This arm guides a front wheel of a 205 kg field robot and carries the foot of its damper. From the inner pivot axis, the outer pivot lies 100 mm out and the damper's 10 mm pin 56 mm out, all in one plane; both pivots are 10 mm screws in flanged bushes of 12 mm outside diameter with 1 mm flanges, between lugs whose inner faces are 88 mm apart (leave 0.5 mm for a shim and 0.1 mm play a side) and round a kingpin collar 28 mm wide, while the damper's eye is 17.5 mm wide and 22 mm across. A chassis wall stands 14.2 mm behind the inner axis, the arm swings from 13° below level to 20.5° above, and a knock lifts the outer end with 1.7 kN in mud and rain; 100 are needed a year.

The arm has to pass a damper through its middle and still hold the wheel square, so it is a frame: 84.8 mm wide at the chassis and 50 mm at the wheel. An 18 mm slot takes the damper's eye, and a 30.4 mm fork takes the collar and the bush flanges.

It is milled from 22 mm plate of 7075-T6, with the pivot holes reamed in line afterwards. At the damper's pin the knock bends it with 1,700 × 44 mm = 75 N m. The two 16 mm legs, less the 10 mm hole, see about 32 MPa.

The inner end settles the shape. With square corners it would pass the chassis wall by only 0.1 mm at full upward swing. Rounding both edges to 8 mm gives 2.4 mm. Chamfers at the outer mouths of the inner pivot's holes start its bushes straight. The outer pivot's bushes go in from inside the fork, because their flanges lie against the collar, so there the chamfers of 0.6 mm at 45° sit on the fork's inner faces. On the outer faces, where no bush enters, they would leave sharp inner mouths, which can start a bush askew and hold its flange off its seat. A back-chamfering cutter reaches the inner mouths through the holes.

CAD program (CadQuery, mm):

```python
"""Lower wishbone."""

import cadquery as cq

LEAD_IN = 0.6
ARM = 100
ARM_THICK = 22
ARM_END_R = 8  # the inner ends swing clear of the chassis wall
LUG_HALF, FORK_HALF, COLLAR, PLAY = 44, 25, 28, 0.2
SHIM = 0.5  # picked from 0.1 to 1 to suit the welded lugs
SIDE_ROOM = 1 + SHIM + PLAY / 2  # a bush's flange, a shim and the end play
PIN, PIN_BUSH = 10, 12  # ISO 7379 shoulder screws in reamed holes and 10 x 12 bushes
DAMPER_ON_ARM = 56
EYE_GAP = 18
SIDES = (1, -1)


def about_middle(half):
    return [*half, *((p[0], -p[1], *p[2:]) for p in reversed(half))]


def holes(d, xs):
    """Cutters along y, right through the arm, at each x."""
    return cq.Workplane("XZ").pushPoints([(x, 0) for x in xs]).circle(d / 2).extrude(LUG_HALF, both=True)


FORK_GAP = COLLAR / 2 + 1 + PLAY
ARM_HALF = LUG_HALF - SIDE_ROOM


def wishbone(window):
    """An arm along x from its inner pivot; window is half of the opening between its legs."""
    r = ARM_THICK / 2
    half = [
        *window,
        (-r, ARM_HALF),
        (20, ARM_HALF, 20),
        (44, FORK_HALF, 10),
        (ARM + r, FORK_HALF),
        (ARM + r, FORK_GAP),
        (ARM - 21, FORK_GAP, 5.5),
    ]
    points = about_middle(half)  # (x, y) or (x, y, corner radius)
    plate = cq.Workplane("XY").polyline([p[:2] for p in points]).close().extrude(r, both=True)
    for x, y, radius in (p for p in points if len(p) == 3):
        plate = plate.edges(cq.selectors.NearestToPointSelector((x, y, 0))).fillet(radius)
    plate = plate.edges("|Y and <X").fillet(ARM_END_R)
    plate = plate.cut(holes(PIN_BUSH, (0, ARM)))
    # the outer bushes enter from inside the fork
    for x, y in ((0, ARM_HALF), (ARM, FORK_GAP)):
        for s in SIDES:
            plate = plate.edges(cq.selectors.NearestToPointSelector((x, s * y, 0))).chamfer(LEAD_IN)
    return plate


arm = wishbone([(70, EYE_GAP / 2, 5.5), (38, EYE_GAP / 2, 6), (16, 27, 8), (-ARM_THICK / 2, 27)])

result = arm.cut(holes(PIN, (DAMPER_ON_ARM,)))
```
